This part joins an underwater vehicle's hull to its undercarriage, one on each side. The same piece should serve both sides, turned end for end.

Datum: vehicle centre, z = 0 on top of the undercarriage; x outboard, y along. The hull's flat shoulder is at z = 30, from x = 39 to 58, with M5 threads at x = 48, y = ±30, ±90 and ±150. Cross ties 16 wide pass below at y = ±114 and ±228; they and a post at y = 0 take M5 screws at x = 140. At one end a tether bracket has M5 threads at x = 79, y = 280 and 322, and pulls with 300 N. At the other a lamp needs M4 holes at x = 76 and 98, y = 299, and a cable passes at (110, 250). A long key must pass upward at x = 81, y = 0 and ±200.

It also carries tools of 1 kg in water. The vehicle weighs 36 kg. Sea water, 80 a year.

The hull's screws are inboard and high, the feet outboard and low. A Z-section joins them with two bends: an upper flange under the shoulder, an upright web, and a lower flange out to x = 150. I laser-cut it from 3 mm 5052, which bends at a 3 mm inside radius without cracking and stands sea water once anodised. At 80 a year no tooling is needed.

The web stands at x = 64 to 67 and rests on the cross ties, so most of a landing load goes down through it and not through the wide flange.

All end holes are repeated at both ends, so the piece turned round fits the other side. The key passes through 10 mm holes, and the cable through a 22 mm hole with room for a grommet. Nine 5.5 mm holes at 62 mm pitch in the web take tools along most of its length. Four slots of 86 x 38 mm lighten the lower flange. It is 668 mm long and tapers at the ends.

CAD program (FreeCAD, mm):

```python
"""Frame rail. Tools bolt to the row of holes in its web."""

import math
import FreeCAD as App
import Part
from FreeCAD import Vector

CLEAR = {2: 2.4, 2.5: 2.9, 3: 3.4, 4: 4.5, 5: 5.5, 6: 6.6, 8: 9}
SIDES = (-1, 1)
CORNERS = [(-1, -1), (1, -1), (-1, 1), (1, 1)]  # port stern, starboard stern, port bow, starboard bow
HULL_Z = 166
HULL_W = 124
HULL_H = 100
TUBE_L = 460
PORT_NEAR = 20
PORT_ROW = 22
SADDLE_Y = (-200, 0, 200)
DECK_SCREW_X = 81
LAMP_Y = 318
LAMP_STAND = 25
LAMP_FOOT_HOLE = 19
LAMP_X = HULL_W / 2 + LAMP_STAND
FRAME_T, FRAME_Z, FRAME_IN, FRAME_WEB, FRAME_OUT, FRAME_L = 3, 86, 40, 64, 150, 334
FRAME_WIDE_L, FRAME_END_X, FRAME_TAPER_L, FRAME_R = 262, 110, 300, 8
FRAME_SCREW_X, FRAME_SCREW_Y = 48, (-150, -90, -30, 30, 90, 150)
FRAME_WINDOWS, FRAME_WINDOW_X, FRAME_WINDOW, FRAME_KEY_HOLE = (-171, -57, 57, 171), 110, (86, 38), 10
FRAME_CABLE_X, FRAME_CABLE_HOLE = 110, 22
TOOL_HOLES, TOOL_PITCH = 9, 62
SKID_X = 140
POST_Y = (-228, -114, 0, 114, 228)
YOKE_SCREW_X, YOKE_SCREW_Y = 79, (280, 322)


def outline(*corners):
    """A closed wire through corners (x, y), or (x, y, radius) where rounded."""
    points = [Vector(c[0], c[1], 0) for c in corners]
    bends = []
    for i, corner in enumerate(corners):
        p = points[i]
        if len(corner) == 2:
            bends.append((p,))
            continue
        r = corner[2]
        a = (points[i - 1] - p).normalize()
        b = (points[(i + 1) % len(points)] - p).normalize()
        half = a.getAngle(b) / 2
        start = p + a * (r / math.tan(half))
        end = p + b * (r / math.tan(half))
        middle = p + (a + b).normalize() * (r / math.sin(half) - r)
        bends.append((start, middle, end))
    edges = []
    for i, bend in enumerate(bends):
        edges.append(Part.makeLine(bends[i - 1][-1], bend[0]))
        if len(bend) == 3:
            edges.append(Part.Arc(*bend).toShape())
    return Part.Wire(edges)


def slot(x, y, length, width):
    """A slot along y, centred on (x, y)."""
    r = width / 2
    s = length / 2 - r
    a, b = Vector(x + r, y - s, 0), Vector(x + r, y + s, 0)
    c, d = Vector(x - r, y + s, 0), Vector(x - r, y - s, 0)
    return Part.Wire([
        Part.makeLine(a, b),
        Part.Arc(b, Vector(x, y + length / 2, 0), c).toShape(),
        Part.makeLine(c, d),
        Part.Arc(d, Vector(x, y - length / 2, 0), a).toShape(),
    ])


def circle(x, y, d):
    return Part.Wire([Part.makeCircle(d / 2, Vector(x, y, 0))])


FRAME_H = HULL_Z - HULL_H / 2 - FRAME_Z
FRAME_LAMP_HOLES = [(LAMP_X + s * PORT_ROW / 2, e * (LAMP_Y - LAMP_FOOT_HOLE)) for s, e in CORNERS]
TOOL_Y = [(k - (TOOL_HOLES - 1) / 2) * TOOL_PITCH for k in range(TOOL_HOLES)]
FRAME_FOOT_HOLES = [*((SKID_X, y) for y in POST_Y), *((YOKE_SCREW_X, s * y) for y in YOKE_SCREW_Y for s in SIDES)]


def frame_plan():
    """The frame rail seen from above, with the holes of its lower flange."""
    half = [(0, FRAME_L), (FRAME_END_X, FRAME_L, FRAME_R), (FRAME_END_X, FRAME_TAPER_L, FRAME_R), (FRAME_OUT, FRAME_WIDE_L, FRAME_R)]
    wires = [outline(*half, *[(x, -y, *rest) for x, y, *rest in reversed(half)])]
    wires += [slot(FRAME_WINDOW_X, y, *FRAME_WINDOW) for y in FRAME_WINDOWS]
    wires += [circle(FRAME_CABLE_X, s * (TUBE_L / 2 + PORT_NEAR), FRAME_CABLE_HOLE) for s in SIDES]
    wires += [circle(DECK_SCREW_X, y, FRAME_KEY_HOLE) for y in SADDLE_Y]  # a long key reaches the deck's screws through these
    wires += [circle(x, y, CLEAR[5]) for x, y in FRAME_FOOT_HOLES]
    wires += [circle(x, y, CLEAR[4]) for x, y in FRAME_LAMP_HOLES]
    return Part.makeFace(wires, "Part::FaceMakerBullseye")


t, x = FRAME_T, FRAME_WEB
section = Part.Face(outline((FRAME_IN, FRAME_H), (FRAME_IN, FRAME_H - t), (x, FRAME_H - t, t), (x, 0, 2 * t), (FRAME_OUT + 1, 0), (FRAME_OUT + 1, t), (x + t, t, t), (x + t, FRAME_H, 2 * t)))
section.Placement = App.Placement(Vector(0, -FRAME_L - 1, 0), App.Rotation(Vector(1, 0, 0), 90))
rail = section.extrude(Vector(0, 2 * (FRAME_L + 1), 0))

plan = frame_plan()
plan.translate(Vector(0, 0, -1))
rail = rail.common(plan.extrude(Vector(0, 0, FRAME_H + 2)))

holes = [Part.makeCylinder(CLEAR[5] / 2, t + 2, Vector(FRAME_SCREW_X, y, FRAME_H - t - 1)) for y in FRAME_SCREW_Y]
holes += [Part.makeCylinder(CLEAR[5] / 2, t + 2, Vector(x - 1, y, FRAME_H / 2), Vector(1, 0, 0)) for y in TOOL_Y]
rail = rail.cut(holes)

result = rail
Part.show(result)
```
